A silencer hangs beside an engine's exhaust chamber in a clamp band, and this piece joins the band's bolt to the chamber. Taking the M6 bolt's axis as datum, the band's two ears are 20 mm wide, stand 3 mm apart and reach 9 mm past the bolt towards the chamber, which is a cone of 0.8 mm mild steel sheet, 104 mm in diameter at its large end and 33 mm at 268 mm further on; the bolt crosses square to the cone's axis, 60 mm from it and 7 mm from the large end towards the small one, and the ears' gap lies 34 to 37 mm to one side of the cone's middle plane. Vibration loads the bolt with up to 150 N in any direction, the chamber runs very hot, and 1,500 are needed a year.

Heat and a thin steel chamber call for a welded steel tab: S235, laser cut 3 mm thick to fill the gap between the ears, tumbled, and coated together with the chamber after welding.

The foot is 35 mm long and follows a 3 mm saddle on the cone, with only 0.1 mm of weld gap. Its edge is almost straight, so it would sit nearly as well further along or round the cone: the fitter sets the tab in a jig that holds it by its hole and its flat face. The laser cuts square to the sheet while the cone curves away, so one edge of the foot meets the saddle and the other stands about 3 mm off, which leaves a groove for the weld.

The worst load is sideways. It bends the foot with 150 N × 21 mm = 3.15 Nm, and 35 × 3² / 6 = 52.5 mm³ gives 60 MPa. A shorter foot would raise that and load the saddle over less length. The bare shell would be too weak. A 22 mm foot on it would stand 23 mm from the bolt: 3450 Nmm / 22 mm, shared by the two sides of the foot, is 78 Nmm per millimetre, and 6 × 78 / 0.8² gives some 735 MPa, where mild steel sheet yields at 280 MPa at most, even cold. A 35 mm foot would still give some 500 MPa. So the chamber's designer is asked for a 3 mm saddle of S235 under the tab, welded to the shell along its edges. The tab is cut to sit on it, and would stand some 4 mm off the bare shell. The saddle covers the first 40 mm of the cone from the large end, since a rubber mount's tab stands on the shell from 47 mm on, and reaches round the tab's half of the cone up to the chamber's seams in the middle plane. A small patch would not do, as the sheet beside it would still bend. At the seams the sheet runs in line with the sideways load and is pulled instead: the load acts 60 mm from the cone's axis and the saddle's two edges there are some 100 mm apart, so the nearer one takes 150 / 2 + 150 × 60 / 100 = 165 N, which over 40 mm of 0.8 mm sheet is 5 MPa. The saddle itself bends with 3150 / (40 × 3² / 6) = 53 MPa if all its length helps. The bolt stands near one end of the foot and the saddle, though. If only the nearest 20 mm carried the load, both would see 3150 / (20 × 3² / 6) = 105 MPa, still under half of the 235 MPa at which S235 yields cold. The 6.6 mm hole keeps over 5 mm of metal round it, and the upper corners are rounded.

The part in OpenSCAD (millimetres):

```openscad
// Band tab.

$fn = 96;

BELLY_D = 104;
BAFFLE_LENGTH = 268;
BAFFLE_D = 33;
TAIL_R = 42;
NECK_TURN = -21;
TAIL_TURN = -156;
TAIL_END = 15;
TAIL_SPIGOT = 10;
TAB_T = 3;
WELD_GAP = 0.1;
SADDLE_T = 3;  // the saddle between the chamber's cone and the tab
CAN_D = 70;
TAIL_FLANGE = [65, 3];
BAND_Z = 260;
LINER_T = 2;
BAND_BOLT = 38;

// A frame is [x, z, turn about y]; this shifts it by [x, z] along its own axes.
function shift(frame, by) = [
    frame[0] + by[0] * cos(frame[2]) + by[1] * sin(frame[2]),
    frame[1] - by[0] * sin(frame[2]) + by[1] * cos(frame[2]),
    frame[2]
];

// One step along a pipe: a straight of that length, or a bend of that radius.
function onward(frame, size, turn = 0) =
    turn == 0
        ? shift(frame, [0, size])
        : let (radius = sign(turn) * size)
          shift(frame, radius * [1 - cos(turn), sin(turn)]) + [0, 0, turn];

// Frames start at the wide end of the chamber's narrowing cone, with z along its axis.
TAIL = onward(onward([0, 0, 0], BAFFLE_LENGTH), TAIL_R, NECK_TURN);
SILENCER = onward(onward(TAIL, TAIL_R, TAIL_TURN), TAIL_END - TAIL_SPIGOT - TAIL_FLANGE[1]);
BAND_R = CAN_D / 2 + LINER_T;
BAND = onward(SILENCER, BAND_Z);
BAND_TAB = shift(BAND, [-BAND_BOLT, 0]);

foot = [-31, 4];  // stays on the saddle, which covers the cone's first 40 mm
top = [[10, -8], [9, 9], [-10, 9]];
top_r = [3, 6, 6];
hole_d = 6.6;

// The tab's lower edge at x, a weld gap clear of the saddle on the chamber.
function height(x, y = 0, rounds = 20) =
    rounds == 0
        ? y + WELD_GAP
        : let (
              at = shift(BAND_TAB, [y, x]),
              across = at[0],
              along = at[1],
              level = TAB_T - BAND_R,
              radius = BELLY_D / 2 + SADDLE_T - along * (BELLY_D - BAFFLE_D) / 2 / BAFFLE_LENGTH
          )
          height(x, y + across + sqrt(pow(radius, 2) - pow(level, 2)), rounds - 1);

function unit(v) = v / norm(v);

// Arc that rounds the corner p between a and b, counterclockwise.
function fillet(a, p, b, r) =
    let (
        u = unit(a - p),
        v = unit(b - p),
        half = acos(u * v) / 2,
        centre = p + unit(u + v) * r / sin(half),
        from = p + u * r / tan(half) - centre,
        start = atan2(from[1], from[0]),
        turn = 180 - 2 * half,
        steps = ceil($fn * turn / 360)
    )
    [for (k = [0 : steps]) centre + r * [cos(start + turn * k / steps), sin(start + turn * k / steps)]];

foot_points = [
    for (k = [0 : 6])
        let (x = foot[0] + (foot[1] - foot[0]) * k / 6)
        [x, height(x)]
];

module profile() {
    corners = concat([foot_points[6]], top, [foot_points[0]]);
    polygon(concat(
        foot_points,
        [for (i = [0 : 2]) each fillet(corners[i], corners[i + 1], corners[i + 2], top_r[i])]
    ));
}

linear_extrude(TAB_T)
    difference() {
        profile();
        circle(d = hole_d);
    }
```
